The deck of a record turntable is a stack of three bonded sheets. This is the uppermost, the one the user sees. Origin at the plan's centre, x right, y to the rear, in mm.

- Bonded to the sheet below, which is 469 x 384 with 18 corner radii.
- The bottom sheet has a triangular notch in each side, and this one repeats them: 134 along the edge, with the tip 116 along and 31 in, rounded to 8. Seen from above they run anticlockwise from (0, −192), (234.5, −144), (187, 192) and (−234.5, −10). The clear sheet between fills the front one and stands 4 out into the left one.
- A floating plate, 6 thick, lies flush in it and must be free to move 2 sideways. Its corners, rounded to 12, are (186, −11), (186, 137), (−165, 58.5), (−165, −75) and (−20, −134).
- Eight sleeve nuts with 6 shanks: x = −213, 0 and 213 at y = ±170.5, and (±213, 10).
- Motor at (−162, 139), 56 across its ears, which lie within this sheet. A 67 cover closes the opening.
- Button at (−197, 73.5): the 6 stem passes, its 13 flange must not.
- Slots for the cover's hinges at the rear edge, x = ±191.5, 6 wide and 10 deep.
- 400 a year, used indoors.

The sheet has to lie flush with a 6 mm plate, so it is 6 mm thick as well. Black cast acrylic gives a glossy face without paint. Every feature is a through cut, so a laser makes the whole piece. Laser-cut edges hold stress and can craze when adhesive reaches them, so the sheet is annealed for 4 h at 80 °C before bonding.

The large opening follows the floating plate 2.5 mm outside its edge, which leaves 0.5 mm beyond the movement asked for. The motor's hole is 60 mm: 2 mm clear of the ears at each end, and covered by 3.5 mm all round. It leaves 23 mm of sheet to the rear edge. The button's hole is 6.4 mm, which guides the stem and keeps the flange below. The sleeve nuts get 6.25 mm holes, with room for adhesive. Two open slots take the hinges. Each side also has a shallow triangular notch.

CAD program (CadQuery, mm):

```python
"""Top layer."""

import cadquery as cq

WIDTH, DEPTH, CORNER_R, LAYER = 469, 384, 18, 6
NOTCH_L, NOTCH_APEX, NOTCH_DEEP, NOTCH_R = 134, 116, 31, 8
NOTCHES = {"front": (0, -DEPTH / 2, 0), "right": (WIDTH / 2, -144, 90), "rear": (187, DEPTH / 2, 180), "left": (-WIDTH / 2, -10, 270)}
HINGE_X, HINGE_W, HINGE_DEEP = 191.5, 6, 10
BOLT_X, BOLT_Y, SIDE_BOLT_Y = 213, 170.5, 10
LEGS = [(-BOLT_X, -BOLT_Y), (BOLT_X, -BOLT_Y), (0, BOLT_Y)]
TRAY_BOLTS = [(x, y) for x in (-BOLT_X, BOLT_X) for y in (SIDE_BOLT_Y, BOLT_Y)] + [(0, -BOLT_Y)]
SLEEVE_HOLE = 6.25
BUTTON = (-197, 73.5)
BUTTON_D = 6
SUB_CORNERS = [(186, -11), (186, 137), (-165, 58.5), (-165, -75), (-20, -134)]
SUB_R, SUB_GAP = 12, 2.5
MOTOR = (-162, 139)

layer = (
    cq.Workplane("XY")
    .rect(WIDTH, DEPTH)
    .extrude(LAYER)
    .edges("|Z")
    .fillet(CORNER_R)
)

notch = (
    cq.Workplane("XY")
    .polyline([(0, 0), (NOTCH_L, 0), (NOTCH_APEX, NOTCH_DEEP)])
    .close()
    .extrude(LAYER)
    .edges("|Z and >Y")
    .fillet(NOTCH_R)
)
for x, y, turn in NOTCHES.values():
    layer = layer.cut(notch.rotate((0, 0, 0), (0, 0, 1), turn).translate((x, y, 0)))

sub_opening = (
    cq.Workplane("XY")
    .polyline(SUB_CORNERS)
    .close()
    .offset2D(SUB_GAP, "intersection")
    .extrude(LAYER)
    .edges("|Z")
    .fillet(SUB_R + SUB_GAP)
)
layer = layer.cut(sub_opening)

result = (
    layer.faces(">Z")
    .workplane(origin=(0, 0, 0))
    .pushPoints([(-HINGE_X, DEPTH / 2), (HINGE_X, DEPTH / 2)])  # for a dust cover's hinges
    .slot2D(2 * HINGE_DEEP, HINGE_W, 90)
    .cutThruAll()
    .pushPoints(LEGS + TRAY_BOLTS)
    .hole(SLEEVE_HOLE)
    .pushPoints([MOTOR])
    .hole(60)
    .pushPoints([BUTTON])
    .hole(BUTTON_D + 0.4)
)
```
